A toy robot holds a small broom whose handle slides, turns and pulls out of the fist. The fist's bore is 9.5 mm with a rubber pad, made for a 9.3 mm handle. At the other end the handle is fixed for good into a broom head: the socket's mouth lies 63 mm below the centre of the handle's top end, is 7 mm deep, and tapers from 9.5 to 9.36 mm. With the fist's lower edge as little as 20 mm below that centre, a child may push 20 N sideways on the head at 83 mm. Children also hold the handle, so the top must be blunt. The whole broom may weigh 20 g.

A solid bar of 9.3 mm would cool slowly and sink, so the handle is a tube. I mould it in one piece, in turquoise ABS, with a long core drawn from the lower end; two halves would need a second mould and a long cemented joint.

The core widens from 5.8 mm near the top to 7.05 mm at the open end, which lets it draw. The wall so falls from 1.75 to 1.1 mm. The outside stays a true 9.3 mm cylinder, since the mould parts along its length, and it grips alike wherever the fist holds it.

At the fist's edge the push bends it with 20 × 63 = 1,260 N mm. The section there, 9.3 over 6.2 mm, has a modulus of 64 mm³, which gives 20 MPa, about half of what ABS bears.

The top is a half ball. A core that ended flat 1 mm above the ball's centre would leave 3.65 mm of plastic at the crown, twice the wall beside it, which could sink or hold a void. The core's tip is therefore a half ball too, of 2.9 mm radius about the same centre, so that the crown is 1.75 mm thick all over. The lower end is chamfered by 0.3 mm to enter the socket, where it is cemented and where the gate's scar disappears.

The part in build123d (millimetres):

```python
"""Broom handle."""

from math import radians, tan
from build123d import *

HANDLE_D = 9.3
BROOM_SOCKET_Z = -63
BROOM_SOCKET_DEPTH = 7
CUT = Mode.SUBTRACT


def slope(angle):
    return tan(radians(angle))


def stick(radius, bottom, draft=0):
    """A handle or its core, with a round top; it widens downward by the draft."""
    with BuildSketch(Plane.XZ) as profile:
        with BuildLine():
            top = CenterArc((0, 0), radius, 90, -90)
            Polyline(top @ 1, (radius - bottom * slope(draft), bottom), (0, bottom), top @ 0)
        make_face()
    revolve(profile.sketch, Axis.Z)


BROOM_HANDLE_END = BROOM_SOCKET_Z - BROOM_SOCKET_DEPTH


def broom_core():
    """The handle is hollow; the core's round tip keeps the crown as thin as the wall."""
    with BuildPart() as core:
        stick(5.8 / 2, BROOM_HANDLE_END - 1, 0.51)
    return core.part


with BuildPart() as handle:
    stick(HANDLE_D / 2, BROOM_HANDLE_END)
    chamfer(handle.edges().filter_by(GeomType.CIRCLE).sort_by(Axis.Z)[0], 0.3)
    add(broom_core(), mode=CUT)

result = handle.part
```
